We need the right-hand side member of a kitchen robot's cabinet frame, at the top. Take the datum at mid-length, on the top outer edge.

- The frame is 538.8 mm long outside along this side. The end members meet it at right angles and will follow your section and corner joint.
- Two cross-bearers land on its inner side, 2 and 198 mm behind the datum. Each brings up to 670 N down.
- Outside, a thin side sheet and the corner posts are held by 4 mm rivets, 238 mm either side of the datum and 15 mm below the top.
- A flat lid lies on top. Its M5 screws come from above, 14.4 mm in from the outer face, 165 mm in front of the datum and 35 and 235 mm behind it. Nobody can hold a nut below.

Steam and wet cloths reach it. 200 a year.

The lid wants a level face and the side sheet an upright one, so an angle does both jobs: 30 x 30 x 3 mm in S235, sawn, drilled and countersunk, and powder coated once the frame is welded.

Held at the rivets, 476 mm apart, with 670 N from each bearer, it sees about 93 N m. Its section modulus is some 650 mm³, so the stress is 143 MPa against 235.

Both ends are mitred at 45°, so the corners can be welded inside and dressed flush where lid and posts lie. The upright leg has two 4.2 mm rivet holes. The level leg has three 7 mm holes for M5 rivet nuts, which hold the lid's screws without a hand below. In plain holes a nut's flange would hold the lid about 1 mm off the rail, so they are countersunk from above, at 90° to 9 mm across, for countersunk rivet nuts. At 14.4 mm in, the nuts also stay clear of the angle's root radius.

CAD program (build123d, mm):

```python
"""Top right rail, drawn upside down: from the datum x runs to the rear, y inward and z down."""

from build123d import *

Y = Vector(0, 1, 0)
Z = Vector(0, 0, 1)
SIDES = (-1, 1)
FLIP = Rot(180, 0, 0)
CAB_W = 500
CAB_D = 550
CORNER_X = CAB_W / 2 - 4
CORNER_Y = CAB_D / 2 - 4
CORNER_T = 1
PANEL_T = 0.6
RIVET_HOLE = 4.2
RIVET_IN = 33
RIVET_PITCH = 150
RIVET_ROWS = [15 + k * RIVET_PITCH for k in range(5)]
RIVET_Y = CORNER_Y - RIVET_IN
ANGLE_W = 30
ANGLE_T = 3
FRAME_X, FRAME_Y = CORNER_X - CORNER_T - PANEL_T, CORNER_Y - CORNER_T - PANEL_T
TOP_SCREW_X, TOP_SCREW_Y, M5_RIVET_NUT_D = 230, (-165, 35, 235), 7
M5_RIVET_NUT_HEAD_D = 9  # countersunk, so that the lid lies flat


def on(point, z_dir=Z, x_dir=None):
    """The place whose origin is point and whose z looks along z_dir."""
    return Plane(origin=point, x_dir=x_dir, z_dir=z_dir).location


def drill(places, diameter, depth):
    """A hole at each place, down its -z like a screw's shank."""
    add([Solid.make_cylinder(diameter / 2, depth, Plane(place * FLIP)) for place in places], mode=Mode.SUBTRACT)


def countersink(places, diameter, head_d):
    """Opens the mouth of a hole at each place, at 90 degrees, for a head that lies flush."""
    add([Solid.make_cone(head_d / 2, diameter / 2, (head_d - diameter) / 2, Plane(place * FLIP)) for place in places], mode=Mode.SUBTRACT)


def at(points, z=0, frame=Location(), turn=Location()):
    return [frame * Pos(*point, z) * turn for point in points]


def angle_bar(length, mitred):  # its root radius is left out
    """Angle steel along x, with its corner on the axis."""
    with BuildPart() as bar:
        with BuildSketch(Plane.YZ):
            Polygon((0, 0), (ANGLE_W, 0), (ANGLE_W, ANGLE_T), (ANGLE_T, ANGLE_T), (ANGLE_T, ANGLE_W), (0, ANGLE_W), align=None)
        extrude(amount=length / 2, both=True)
        for s in SIDES if mitred else ():
            split(bisect_by=Plane((s * length / 2, 0, 0), z_dir=(-s, -1, 0)))
    return bar.part


half = FRAME_Y
rivet = RIVET_Y
holes = [(y, FRAME_X - TOP_SCREW_X) for y in TOP_SCREW_Y]
diameter = M5_RIVET_NUT_D

with BuildPart() as rail:
    add(angle_bar(2 * half, True))
    drill([on((s * rivet, 0, RIVET_ROWS[0]), -Y) for s in SIDES], RIVET_HOLE, ANGLE_T)
    if holes:
        drill(at(holes, ANGLE_T), diameter, ANGLE_T)
        countersink(at(holes, turn=FLIP), diameter, M5_RIVET_NUT_HEAD_D)  # from the lid's side, z = 0

result = rail.part
```
